- Connects a solenoid's plunger to the cam that opens a disc gripper.
- Datum: the plunger's pin at rest; x points away from the solenoid, z is the middle of the plunger's slot.
- Plunger end: 2 mm pin across a 1.65 mm wide slot, which ends at x = -2.5. It moves 4 mm toward -x.
- Cam end: axis at x = 39.7, y = -10; a 2.92 mm peg at 10 mm radius, at rest at x = 41.7, y = -0.2. It swings 23 degrees.
- Neighbours: the cam's top face at z = -0.85; an 8 mm hub round its axis; a floor at z = -1.1 and a wall at y = -4 near the plunger.
- Pull: up to 8 N. A light spring pushes back.
- Several hundred strokes a day, dry, no lubrication over discs.
- 150 a year.

The load is small: 8 N over the two 1.2 mm walls of the narrow eye is 8 / 2.35 = 3.4 MPa. Room and free movement decide the shape, so a flat strip is enough.

I laser it from 1 mm stainless 304, which needs no coating that could flake onto discs. In the 1.65 mm slot it has 0.3 mm a side. Held level, it would clear the cam's top by 0.35 mm, but the play on the plunger's pin lets the far end sink further than that, so it rests on the cam there. It weighs under 2 g, and does no harm once its edges are deburred.

The eyes are 41.7 mm apart. The peg swings equally to both sides of its crosswise position, so it moves sideways by only 0.2 mm and the pull stays nearly straight.

Both eyes are drilled and reamed after the laser, since a cut edge would wear the pins: 2.05 mm for the plunger's pin, 3 mm for the peg. The strip is 4.4 mm wide, and 5.6 mm round the larger eye.

The part in FreeCAD (millimetres):

```python
"""Gripper link. From the plunger to the cam"""

import math
import FreeCAD as App
import Part
from FreeCAD import Vector

THIN = 1
THICK = 4
REACH = 142
PLATE_Z = (21, 21 + THICK)
SOLENOID_AT = (75, 10)
SOLENOID_AXIS = 7.9
STROKE = 4
PLUNGER_EYE = 27.3
PLUNGER_Z = PLATE_Z[0] - SOLENOID_AXIS
CAM_R = 10
CAM_TURN = 2 * math.degrees(math.asin(STROKE / 2 / CAM_R))
CRANK_ANGLE = 90 - CAM_TURN / 2
PIN_D = 2
LINK_EYE = PIN_D + 0.05
CRANK_EYE = 3


def polar(r, angle, z=0):
    return Vector(r * math.cos(math.radians(angle)), r * math.sin(math.radians(angle)), z)


LINK_FROM = Vector(SOLENOID_AT[0] + PLUNGER_EYE, SOLENOID_AT[1], PLUNGER_Z)
LINK_TO = Vector(REACH, 0, 0) + polar(CAM_R, CRANK_ANGLE, PLUNGER_Z)

length = (LINK_TO - LINK_FROM).Length
bottom = -THIN / 2
half_width = 4.4 / 2
crank_r = CRANK_EYE / 2 + 1.3
# Where the straight sides run into the round crank end
neck = length - math.sqrt(crank_r**2 - half_width**2)

a = Vector(0, -half_width, bottom)
b = Vector(neck, -half_width, bottom)
c = Vector(neck, half_width, bottom)
d = Vector(0, half_width, bottom)
outline = Part.Wire([
    Part.LineSegment(a, b).toShape(),
    Part.Arc(b, Vector(length + crank_r, 0, bottom), c).toShape(),
    Part.LineSegment(c, d).toShape(),
    Part.Arc(d, Vector(-half_width, 0, bottom), a).toShape(),
])
link = Part.Face(outline).extrude(Vector(0, 0, THIN))
link = link.cut(Part.makeCylinder(LINK_EYE / 2, THIN, Vector(0, 0, bottom)))
link = link.cut(Part.makeCylinder(CRANK_EYE / 2, THIN, Vector(length, 0, bottom)))

result = link
Part.show(result)
```
